- Rear shell of a serving robot's head, behind the touchscreen.
- Datum: floor, middle of the robot; x forward.
- Bezel: meets the shell in a plane 27 mm behind the screen's face, which leans back 23 degrees through (-65, 1174) in x and z. Its rim is 396 x 218, corner radius 58, and reaches 111 up the slope and 107 down it from the spot square behind that point.
- Inner frame: back at x = -232, M4 nuts at y = ±80, z = 1160; floor at z = 1106.
- Neck: posts 11 mm thick come up at (-122, ±90) and (-168, ±90); cables at (-182, ±135).
- Upward camera: lens top at (-157, 0, 1255), 120 degree view, under a round pane 34 x 1.5 mm.
- Stop button: 16 mm panel fitting, 21 high above its seat and 28 deep. Easy to hit, but it shouldn't be the highest point.
- Room: z below 1,400, x ahead of -300.
- Spills, wiping. 3,000 a year.

A rounded shell with fittings on several sides is a moulding: PC-ABS, 3 mm thick. It is drawn rearward off the slanted rim, and slides form the holes in floor and roof.

From the 396 mm rim the barrel narrows a little toward a flat back at x = -263. Two screw wells run in from there to the frame, so the heads lie deep and out of sight.

The stop button sits behind the camera window, in a bay cut into the roof at z = 1228. Its top then reaches 1249, below the roof ahead of it, yet the bay is open above and to the rear for a hand.

The camera pane slopes with the roof, but it is flat and the roof is curved. On a seat at z = 1259 it would lie 0.4 to 0.9 mm below the roof, and wiping would leave a dirt edge. The seat is therefore at 1259.65, which brings the pane within about 0.2 mm of the roof all round. The joint round the pane, 0.2 mm wide at the seat and up to 0.5 at the roof, is filled with adhesive, smoothed from roof to pane. The pane is bonded on a ledge 2.5 to 2.9 mm wide and 2.6 thick. The 28 mm opening inside that is wide enough for the view, as the lens stands only a few millimetres below.

In the floor, holes 12.2 to 12.6 mm across clear the neck's posts, and two openings of about 27 x 49 pass the cables.

CAD program (build123d, mm):

```python
"""Head housing."""

import math
from functools import cache
from build123d import *

SIDES = (-1, 1)  # right, left
X, Y, Z = Vector(1, 0, 0), Vector(0, 1, 0), Vector(0, 0, 1)
WALL = 3  # moulded covers
CLEAR = {3: 3.4, 4: 4.5, 5: 5.5, 6: 6.6, 8: 9}
SCREEN_TILT = 23
SCREEN = Plane((-65, 0, 1174), x_dir=Y, z_dir=X.rotate(Axis.Y, -SCREEN_TILT))
BEZEL_DEPTH, HEAD_RIM = 27, (396, -107, 111, 58)  # a head section is (width, bottom, top, corner radius)
HEAD_BACK_X = -263
STOP_SEAT = Plane((-212, 0, 1228), x_dir=Y, z_dir=Z.rotate(Axis.Y, -4))
SKY_SEAT = Plane((-157, 0, 1259.65), x_dir=Y, z_dir=Z.rotate(Axis.Y, -12))  # sets the ceiling window's flat pane within about 0.2 of the curved roof; adhesive fills the joint
SKY_PANE_D = 34
SKY_LEDGE = (3, 2.6)  # width and thickness of the ledge that the pane is bonded on
FRAME_Z = 1106
FRAME_BACK_X = -232
NECK_BOSSES = [(x, s * 90) for x in (-122, -168) for s in SIDES]
NECK_WAYS = [(-182, s * 135) for s in SIDES]  # cable ways
HEAD_SCREWS = [(s * 80, 1160) for s in SIDES]


def turns(corners, inset=0):
    """Each corner (u, v, radius) of a polygon, moved in by inset: start of its arc, apex, end, and the angle turned."""
    points = [Vector(c[0], c[1]) for c in corners]
    hand = math.copysign(1, sum(a.cross(b).Z for a, b in zip(points, points[1:] + points[:1])))
    for k, (point, corner) in enumerate(zip(points, corners)):
        come, go = (point - points[k - 1]).normalized(), (points[(k + 1) % len(points)] - point).normalized()
        angle = math.atan2(come.cross(go).Z, come.dot(go)) * hand
        apex = point + Z.cross(come + go) * (hand * inset / (1 + come.dot(go)))
        radius = max(corner[2] - inset * math.copysign(1, angle), 0.8) if corner[2:] and corner[2] else 0
        leg = radius * math.tan(abs(angle) / 2)
        yield apex - come * leg, apex, apex + go * leg, abs(angle)


def rounded(corners, inset=0):
    """A flat face through corners (u, v) or (u, v, radius)."""
    arcs, edges = list(turns(corners, inset)), []
    for (start, apex, end, _), following in zip(arcs, arcs[1:] + arcs[:1]):
        if (end - start).length > 1e-6:
            edges.append(Edge.make_tangent_arc(start, apex - start, end))
        edges.append(Edge.make_line(end, following[0]))
    face = Face(Wire(edges))
    return face if face.normal_at().Z > 0 else -face


def oblong(u0, u1, v0, v1, r=0):
    return [(u0, v0, r), (u1, v0, r), (u1, v1, r), (u0, v1, r)]


def prism(plane, corners, depth, draft=0, inset=0):
    """An outline drawn depth along its plane's normal; it narrows by draft degrees."""
    foot = plane * rounded(corners, inset)
    if not draft:
        return Solid.extrude(foot, plane.z_dir * depth)
    top = plane.offset(depth) * rounded(corners, inset + abs(depth) * math.tan(math.radians(draft)))
    return Solid.make_loft([foot.outer_wire(), top.outer_wire()], ruled=True)


def peg(at, along, d, length, draft=0):
    """A round boss or hole that is d across at its start, and widens by draft degrees."""
    plane = Plane(Vector(at), z_dir=along)
    return Solid.make_cone(d / 2, d / 2 + length * math.tan(math.radians(draft)), length, plane) if draft else Solid.make_cylinder(d / 2, length, plane)


def ring(plane, corners, inset=0):
    """One section of a sculpted body: the control points of each of its arcs and straights."""
    arcs, strips = list(turns(corners, inset)), []
    for (start, apex, end, angle), following in zip(arcs, arcs[1:] + arcs[:1]):
        pull = 4 / 3 * math.tan(angle / 4) / math.tan(angle / 2)
        strips += [[start, start + (apex - start) * pull, end + (apex - end) * pull, end], [end, following[0]]]
    return [[plane.from_local_coords(p) for p in strip] for strip in strips]


def between(a, b, share):
    return [[p + (q - p) * share for p, q in zip(*pair)] for pair in zip(a, b)]


def lofted(*spans):
    """A solid through spans of sections. A span starts and ends on a section, and is drawn toward those between."""
    faces = [Face.make_bezier_surface(list(strip)) for span in spans for strip in zip(*span)]
    caps = [Face(Wire([Edge.make_bezier(*strip) for strip in end])) for end in (spans[0][0], spans[-1][-1])]
    return Solid(Shell(faces + caps)).fix()


def level(z):
    return Plane.XY.offset(z)


def across(x):
    return Plane.YZ.offset(x)


def head_section(width, bottom, top, r):
    return oblong(-width / 2, width / 2, bottom, top, r)


@cache
def head_barrel(w=0):
    rim = ring(SCREEN.offset(-BEZEL_DEPTH + (0.5 if w else 0)), head_section(*HEAD_RIM), w)
    waist = ring(Plane((-178, 0, 1168), x_dir=Y, z_dir=X.rotate(Axis.Y, -8)), head_section(388, -84, 90, 54), w)
    shoulder = ring(across(HEAD_BACK_X + w), head_section(380, 1090, 1224, 42), w)
    back = ring(across(HEAD_BACK_X + w), head_section(352, 1126, 1210, 26))
    return lofted([rim, waist, between(waist, shoulder, 0.7)], [between(waist, shoulder, 0.7), shoulder, back])


@cache
def head_body(w=0):
    stop_bay = prism(STOP_SEAT.offset(-w), [(-21, -21, 19), (21, -21, 19), (27, 70), (-27, 70)], 40, -20, -w * 0.7)
    return head_barrel(w) - stop_bay


def head_wells(w=0):
    return [peg((FRAME_BACK_X - WALL + w, y, z), -X, 9 + 1.6 * w, 32, 1.5) for y, z in HEAD_SCREWS]


def neck_ways(z, depth):
    return [prism(level(z), oblong(x - 13, x + 13, y - 24, y + 24, 10), depth, -1) for x, y in NECK_WAYS]


def head_floor_cores():
    return neck_ways(FRAME_Z + 4, -80) + [peg((x, y, FRAME_Z), -Z, 11.5, 76, 1) for x, y in NECK_BOSSES]


def head_roof_cores():
    window = peg(SKY_SEAT.origin - Z * 7, Z, SKY_PANE_D - 2 * SKY_LEDGE[0], 12, 1) + peg(SKY_SEAT.origin, SKY_SEAT.z_dir, SKY_PANE_D + 0.4, 55, 10)
    return [window, peg(STOP_SEAT.origin - Z * 5, Z, 16.5, 90, 0.6)]  # 16 mm stop button


@cache
def head_shell():
    pad = prism(SKY_SEAT.offset(-SKY_LEDGE[1]), [(-20, -30), (20, -30), (22, 42), (-22, 42)], WALL, -60)  # under the window; it runs back into the stop button's bay
    with BuildPart() as shell:
        add(head_body())
        add([head_body(WALL) - head_wells(WALL) - pad, *head_wells()], mode=Mode.SUBTRACT)
        add([peg((FRAME_BACK_X, y, z), -X, CLEAR[4], 5) for y, z in HEAD_SCREWS], mode=Mode.SUBTRACT)
    return shell.part


with BuildPart() as housing:
    add(head_shell())
    add(head_floor_cores() + head_roof_cores(), mode=Mode.SUBTRACT)

result = housing.part
```
